This is the lower deck of a six-rotor drone. It ties the arms together, carries the landing legs and shares out battery power. Datum: plate centre, with x along one pair of arms.

- Six arms, every 60°: M2.5 screws 96.5 mm out along the arm's line and 10 mm to each side of it. A lip on each arm stands at radius 101.3 mm.
- Two leg seats below, at x = ±63.5 mm, each about 34 × 35 mm: four M2.5 screws on a 23 mm square and two 3.7 mm pegs at y = ±11.5 mm.
- Four rail hangers below, at (±30, ±50) mm: a 3.7 mm peg and 2.2 mm screws 7.4 mm each side in x.
- Flight controller: M3 on a 45 mm square.
- Power: 14.8 V, six outlets of 18 A, 108 A in all.
- Loads: each arm pulls outward with 69 N; a hard landing puts 12 N·m in at each leg.
- Cables must pass through. Outdoor use. 10,000 a year.

The plate has to be structure and conductor at once, so it is a 3.2 mm FR4 circuit board, drilled and routed. Plus uses the upper face and minus the lower. The battery's pads lie 32.8 mm from the middle, where the slots leave the 108 A some 40 mm of copper. The usual 35 µm gives 1.4 mm² there and would warm by over 100 K (IPC-2221), so the board is ordered with 70 µm on both faces: 2.8 mm² and about 40 K at peak. The program draws the bare board; the copper's artwork must keep 1 mm clear of every screw head, stand-off and screw hole, or a steel screw joins plus to minus.

The outline is a hexagon, 202 mm across, with six bays of 45 mm radius. They leave lobes about 27 mm wide at the arm screws. The edge stops 0.3 mm short of the arms' lips.

Only the four slanted lobes have cable windows. On the side lobes a window from 69.5 to 87 mm would cut into the leg seats, which reach about 80 mm. Beside a window some 46 mm² of sheet remains, so 69 N gives about 1.5 MPa.

Peg holes are 4 mm and M2.5 holes 2.9 mm. Strap slots, side slots and a star of eight slots pierce the middle.

Landing sets the thickness: 12 N·m bends a pierced sheet, and on a slippery floor one of the usual 1.6 mm would have to be expected to crack. Slots and bays leave about 80 mm of sheet around each leg seat, so its section modulus would be 80 × 1.6² / 6 = 34 mm³. Even if all of it shared the load evenly, that means 350 MPa, about all that FR4 bears, and the slots' ends see more. At 3.2 mm it is 137 mm³ and 88 MPa, a quarter of the strength, which leaves room for an uneven share. The thicker board weighs some 59 g more, and takes M2.5 × 8 screws, and 2.2 × 9.5 screws for the rail hangers.

CAD program (build123d, mm):

```python
"""Bottom plate."""

import functools
import math
from build123d import *

def sin(angle):
    return math.sin(math.radians(angle))


def cos(angle):
    return math.cos(math.radians(angle))


SIDES = (1, -1)
SCREW_HOLE = 2.9
TAPPING_HOLE = 2.7
ARMS = 6
# FR4 with 0.07 mm of copper on both faces (not drawn), 1 mm clear of every screw head, stand-off and screw hole
PLATE_T = 3.2  # a hard landing would crack 1.6 at the leg seats
WINDOW_TIP_HALF = 3.2
WINDOW_CORNER = 3
FOOT_SCREWS = [(96.5, 10), (96.5, -10)]
BOTTOM_LOBE, BOTTOM_BAY_AT, BOTTOM_BAY_R = 101, 117, 45
LOBE_CORNER, ROUTER_R = 1.5, 1
STRAP_SLOT = (30, 4.6)
STRAP_AT = 42
SIDE_SLOT, SIDE_SLOT_AT, SIDE_SLOT_TURN = (24, 5.5), (52, 33), 120
STAR_BORE, STAR_FROM, STAR_TO, STAR_W, STAR_RAYS = 10, 10.5, 26, 3.2, 8
STACK_SQUARE, STACK_Y, STACK_HOLE = 45, 32, 3.2  # takes a flight controller on M3 screws or stand-offs, on the 45 mm square
MAST_Y = 52
MAST_PITCH = 10
BOTTOM_WINDOW_X, BOTTOM_WINDOW_END, BOTTOM_WINDOW_HALF = 69.5, 87, 11
LEG_X = 63.5
SOCKET_SCREW_AT = 11.5
RAIL_X = 30
HANGER_Y = 50
HANGER_PITCH = 7.4
PEG_HOLE = 4


def four(x, y):
    return [(a * x, b * y) for a in SIDES for b in SIDES]


def round_arms(points, arms=range(ARMS)):
    """Points given along one arm, repeated at each of the arms."""
    turns = [360 / ARMS * k for k in arms]
    return [(x * cos(a) - y * sin(a), x * sin(a) + y * cos(a)) for a in turns for x, y in points]


HANGER_SEATS = four(RAIL_X, HANGER_Y)
HANGER_SCREWS = [(x + s * HANGER_PITCH, y) for x, y in HANGER_SEATS for s in SIDES]
SOCKET_SCREWS = [(s * LEG_X + x, y) for s in SIDES for x, y in four(SOCKET_SCREW_AT, SOCKET_SCREW_AT)]
SOCKET_PEGS = [(0, s * SOCKET_SCREW_AT) for s in SIDES]
STACK_HOLES = four(STACK_SQUARE / 2, STACK_SQUARE / 2) + [(0, s * STACK_Y) for s in SIDES]
SLANTED_ARMS = (1, 2, 4, 5)


def lobe_window(start, end, half):
    """The tapered cable window at an arm's root."""
    with BuildSketch() as window:
        Polygon((start, -WINDOW_TIP_HALF), (end, -half), (end, half), (start, WINDOW_TIP_HALF), align=None)
        fillet(window.vertices().group_by(Axis.X)[-1], WINDOW_CORNER)
        fillet(window.vertices().group_by(Axis.X)[0], 1.5 * ROUTER_R)
    return window.sketch


def plate_outline(lobe, bay_at, bay_r):
    """Six lobes with a round bay between each two."""
    with BuildSketch() as outline:
        RegularPolygon(lobe, ARMS, major_radius=False, rotation=180 / ARMS)
        with PolarLocations(bay_at, ARMS, start_angle=180 / ARMS):
            Circle(bay_r, mode=Mode.SUBTRACT)
        fillet(outline.vertices(), LOBE_CORNER)
    return outline.sketch


def bottom_plate_holes():
    mast = [(k * MAST_PITCH, MAST_Y) for k in (-1, 0, 1)]
    pegs = [(s * LEG_X + x, y) for s in SIDES for x, y in SOCKET_PEGS]
    return [(SCREW_HOLE, round_arms(FOOT_SCREWS) + SOCKET_SCREWS), (STACK_HOLE, mast + STACK_HOLES),
            (TAPPING_HOLE, HANGER_SCREWS), (PEG_HOLE, HANGER_SEATS + pegs)]


@functools.cache
def bottom_plate_shape():
    with BuildSketch() as shape:
        add(plate_outline(BOTTOM_LOBE, BOTTOM_BAY_AT, BOTTOM_BAY_R))
        for k in SLANTED_ARMS:
            add(lobe_window(BOTTOM_WINDOW_X, BOTTOM_WINDOW_END, BOTTOM_WINDOW_HALF), rotation=360 / ARMS * k, mode=Mode.SUBTRACT)
        Circle(STAR_BORE / 2, mode=Mode.SUBTRACT)
        with PolarLocations((STAR_FROM + STAR_TO) / 2, STAR_RAYS):
            SlotOverall(STAR_TO - STAR_FROM, STAR_W, mode=Mode.SUBTRACT)
        with PolarLocations(STRAP_AT, 4):
            SlotOverall(*STRAP_SLOT, rotation=90, mode=Mode.SUBTRACT)
        for x, y in four(*SIDE_SLOT_AT):
            with Locations((x, y)):
                SlotOverall(*SIDE_SLOT, rotation=math.copysign(SIDE_SLOT_TURN, x * y), mode=Mode.SUBTRACT)
    return shape.sketch


shape = bottom_plate_shape()
holes = bottom_plate_holes()
thickness = PLATE_T

with BuildPart() as plate:
    extrude(shape, amount=thickness, dir=(0, 0, 1))
    for d, points in holes:
        with Locations(*points):
            Hole(d / 2)

result = plate.part
```
